Rear tank of a robot vacuum and mop: at least 300 ml of dust and 150 ml of water, kept apart. Datum: floor under the robot's centre, x right, y forward, z up.

It slides forward over a shelf (z 18.4, x ±100, back to y −125) to stops at y −90, and completes the body's 175 radius. A separate top closes it at z 68.5.

Its front takes:
- dirt inlet, 56 × 16, centre x 0, z 36
- inlet flap, hung inside from two 3 mm buttons through the wall, x ±12, z 52.3
- filter cassette, 59.2 × 37.2 × 28 deep, centre x 69, z 42, with air drawn forward through it
- 8 mm water valve, x −70, z 26
- 6 × 3 magnet, x −20, z 58

Two sprung latches with 18 × 40 side buttons, at y −106.5, z 41, move 3 mm inward and hook forward at x ±122. A mop holder floats below on hooks 8.5 wide at (±113.5, −106.5), pushed down by springs at x ±107.

It is rinsed weekly and sometimes dropped. 100,000 a year.

A dust chamber, a water chamber and two latch pockets fit in one ABS moulding, open at the top. The curved outer wall is about 2.8 thick for drops, the front wall about 2, the floor 2.

A partition at x −35 divides the middle: about 400 ml for dust beside the filter, 210 ml for water, both measured up to the rim. Walls at x ±108 keep both away from the latches. These inner walls are 1.4 at the rim and thicken downward with the draft.

The filter sits in a walled pocket open to the front, with a window behind it, so it pulls out without opening the dust chamber. One slide forms everything in the front wall, and one on each side forms a latch window.

A ridge 0.4 high round both chambers melts in an ultrasonic weld and seals the top. Slots in the floor take the mop holder's hooks, outside the wet chamber. A skirt down to z 16 surrounds the holder, and two ribs just outside x ±100 guide the tank along the shelf.

CAD program (build123d, mm):

```python
"""Tank."""

import collections
import math
from build123d import *

DRAFT = 0.6
CORNER = 1
RIB_ROOT = 0.5
MOP_HOOK_W = 8.5
BODY_R = 175
FLOOR_Z = 16
TANK_Y = -90
SHELF_X = 100
SHELF_Y = -125
MOUTH_HALF = 30
MOUTH_Z = 28
MOUTH_TOP = 46
FILTER_X = (39, 99)
FILTER_Z = (23, 61)
FILTER_DEPTH = 28
FLAP_BUTTON = (12, 52.3)
VALVE_AT = (-70, 26)
HALL_AT = (-20, 58)
TANK_Z = 18.6
TANK_FLOOR = 20.6
TANK_RIM = 68.5
LATCH_Y = -106.5
LATCH_Z = 41
LATCH_W = 18
LATCH_H = 40
LATCH_X = 122
POCKET_X = 109
DIVIDER_X = -35
LATCH_TAIL_Y = LATCH_Y - 11.5
LATCH_GUIDE_Y = LATCH_Y + LATCH_W / 2 + 0.1
WELD_H = 0.4
MOP_HOOK = (113.5, LATCH_Y)
MOP_SPRING = (107, LATCH_Y)


def pair(*points):
    """The points and their images on the left side."""
    return [(side * x, y) for x, y in points for side in (1, -1)]


ACROSS_Y = Plane(origin=(0, 0, 0), x_dir=(1, 0, 0), z_dir=(0, -1, 0))  # sketches in x and z, pulled rearward


def rect(x0, x1, y0, y1, r=0):
    with BuildSketch() as sketch:
        with Locations(((x0 + x1) / 2, (y0 + y1) / 2)):
            RectangleRounded(abs(x1 - x0), abs(y1 - y0), r) if r else Rectangle(abs(x1 - x0), abs(y1 - y0))
    return sketch.sketch


def pad(at, w, h, r=0, angle=0):
    return Pos(*at) * Rot(0, 0, angle) * rect(-w / 2, w / 2, -h / 2, h / 2, r)


def disc(d, *centres):
    with BuildSketch() as sketch:
        with Locations(*(centres or [(0, 0)])):
            Circle(d / 2)
    return sketch.sketch


def both(sketch):
    """The sketch and its image on the left side."""
    return sketch + [face if face.normal_at().Z > 0 else -face for face in sketch.mirror(Plane.YZ).faces()]


def ahead(y):
    return rect(-200, 200, y, 200)


def prism(sketch, z0, z1, draft=DRAFT, on=Plane.XY, r=0):
    """The sketch, extruded from z0 to z1 above a plane; its sides lean in by the draft on the way, and r rounds the edges at its end."""
    start, way, solids = on.offset(z0), on.z_dir * math.copysign(1, z1 - z0), []
    for face in sketch.faces():
        solid = Solid.extrude(start.location * face, way * abs(z1 - z0))
        sides = [f for f in solid.faces() if abs(f.normal_at().dot(way)) < 0.01]
        solid = solid.draft(sides, Plane(start.origin, z_dir=way), draft) if draft else solid
        solids.append(solid.fillet(r, solid.faces().sort_by(Axis(start.origin, way))[-1].edges()) if r else solid)
    return solids


def pull(sketch, z0, z1, draft=DRAFT, on=Plane.XY, mode=Mode.ADD, r=0):
    """Feature: a drafted extrusion."""
    add(prism(sketch, z0, z1, draft, on, r), mode=mode)


def cut(sketch, z0, z1, draft=DRAFT, on=Plane.XY, r=0):
    """Feature: a drafted pocket, widest at z0."""
    pull(sketch, z0, z1, draft, on, Mode.SUBTRACT, r)


def inside_corners(piece):
    """The edges at which two faces meet in a hollow angle."""
    sides = collections.defaultdict(list)
    for face in piece.faces():
        for edge in face.edges():
            sides[edge].append(face.normal_at(edge @ 0.5))
    return [edge for edge, (first, *others) in sides.items() if others and first.cross(others[0]).dot(edge % 0.5) < -0.4]


def blend(piece, radius, where=lambda at: True):
    """Feature: fillets in the inside corners that the piece has so far, or in those whose middle meets a condition."""
    fillet([edge for edge in inside_corners(piece) if where(edge @ 0.5)], radius)


def level(*heights):
    """The condition that a point lies at one of these heights."""
    return lambda at: any(abs(at.Z - z) < 0.01 for z in heights)


THROAT = ((-MOUTH_HALF + 2, MOUTH_HALF - 2), (MOUTH_Z, MOUTH_TOP - 2))


def tank_plan(inset):
    return disc(2 * (BODY_R - inset)) & rect(-149 + inset, 149 - inset, -200, TANK_Y - inset)


def latch_outline(more=0):
    return pad((LATCH_Y, LATCH_Z), LATCH_W + more, LATCH_H + more, 1)


def filter_pocket():
    return prism(rect(*FILTER_X, *FILTER_Z, 2), -TANK_Y, -TANK_Y + FILTER_DEPTH, DRAFT, ACROSS_Y, 0.8)[0]


def tank_openings():
    """Dust inlet, holes for its flap, valve seat and magnet seat, and the filter's window, seen from behind."""
    return rect(*THROAT[0], *THROAT[1], 2) + disc(3, *pair(FLAP_BUTTON)) + disc(8, VALVE_AT) + disc(6.1, HALL_AT), filter_opening(-5)


def wet_plan(more):
    """The middle line of the walls round the water and dust chambers, grown by so much."""
    return disc(2 * (BODY_R - 1.7 + more)) & rect(-POCKET_X + 0.8 - more, POCKET_X - 0.8 + more, -200, TANK_Y - 0.9 + more)


def chambers(inset):
    """Both chambers, so far inside the middle lines of their walls."""
    return wet_plan(-inset) - pad((DIVIDER_X, -150), 2 * inset, 130)


def latch_guides(end):
    """The ribs along which the latches' front sides slide, below their hooks."""
    return both(rect(LATCH_X - 4.6, LATCH_X - 2.6, LATCH_GUIDE_Y, end))


TANK_GATE = (0, -140)


def filter_opening(more):
    return rect(FILTER_X[0] - more, FILTER_X[1] + more, FILTER_Z[0] - more, FILTER_Z[1] + more, max(2 + more, 0.3))


with BuildPart() as tank:
    pull(tank_plan(0) + rect(-149, 149, TANK_Y - 1, TANK_Y + 2), TANK_Z, TANK_RIM)
    cut(ahead(TANK_Y), TANK_Z, TANK_RIM, 0)
    # Water chamber, dust chamber and the two latch pockets, each with a rib for the latch's tail
    inside = tank_plan(2.8) + (disc(2 * BODY_R - 5.6) & rect(-140, 140, TANK_Y - 8, TANK_Y - 1.8, 2))
    cut(inside - both(pad((POCKET_X - 0.8, -150), 1.4, 130)) - pad((DIVIDER_X, -150), 1.4, 130), TANK_RIM, TANK_FLOOR)
    pull(both(rect(POCKET_X - 0.5, LATCH_X + 4, LATCH_TAIL_Y - 2.1, LATCH_TAIL_Y - 0.1)), TANK_FLOOR, LATCH_Z + 6)
    blend(tank, CORNER, lambda at: at.Z < LATCH_Z + 5)
    # Energy director on the walls round each chamber, drawn before the ultrasonic weld melts it and the top sinks
    cut(rect(-200, 200, -200, 0), TANK_RIM, TANK_RIM - WELD_H, 0)
    pull(wet_plan(WELD_H + 0.1) - chambers(WELD_H + 0.1), TANK_RIM - WELD_H, TANK_RIM, 45)
    # Skirt, inside which the mop holder floats
    pull(tank_plan(0) - disc(2 * BODY_R - 4.4), TANK_Z, FLOOR_Z)
    blend(tank, RIB_ROOT, level(TANK_Z))
    # Filter pocket, dust inlet and valve seat
    pull(rect(FILTER_X[0] - 2.4, FILTER_X[1] + 2.4, TANK_Y - FILTER_DEPTH - 2.4, TANK_Y - 1), TANK_FLOOR, FILTER_Z[1] + 2)
    blend(tank, 0.8, lambda at: TANK_FLOOR - 0.1 < at.Z < FILTER_Z[1] + 3 and abs(at.X) < FILTER_X[1] + 5)
    add(filter_pocket(), mode=Mode.SUBTRACT)
    cut(rect(*FILTER_X, TANK_Y - FILTER_DEPTH, TANK_Y - 2, 2), TANK_Z, TANK_FLOOR, 0, r=0.8)
    front, rear = tank_openings()
    cut(front, -TANK_Y, -TANK_Y + 3, 0, ACROSS_Y)
    cut(rear, -TANK_Y, -TANK_Y + FILTER_DEPTH + 3, 0, ACROSS_Y)
    # Windows for the latches
    for side in (1, -1):
        cut(latch_outline(0.5), side * (LATCH_X + 2), side * 155, 0, Plane.YZ)
    # Slots for the latches' hooks and the mop's, spring seats, guide ribs and gate boss
    cut(both(rect(LATCH_X - 8, LATCH_X + 2.4, TANK_Y - 3, TANK_Y + 1)), TANK_RIM, LATCH_Z - 6.5)
    cut(both(pad((MOP_HOOK[0] + 1.1, MOP_HOOK[1]), 2.8, MOP_HOOK_W)), TANK_Z, TANK_FLOOR, 0)
    pull(both(pad((POCKET_X + 1, LATCH_Y + 4.4), 3, 2) + pad((POCKET_X + 1, LATCH_Y - 4.4), 3, 2)), TANK_FLOOR, LATCH_Z + 4)
    pull(both(pad((POCKET_X + 0.8, LATCH_Y), 2.6, 8)), TANK_FLOOR, LATCH_Z - 3.2)
    pull(latch_guides(TANK_Y - 1), TANK_FLOOR, LATCH_Z - 6.5)
    pull(disc(4, *pair(MOP_SPRING)), TANK_Z, FLOOR_Z, 5)
    pull(both(rect(SHELF_X + 0.3, SHELF_X + 2, SHELF_Y, TANK_Y)) + disc(5, TANK_GATE), TANK_Z, TANK_Z - 2.6, 0)

result = tank.part
```
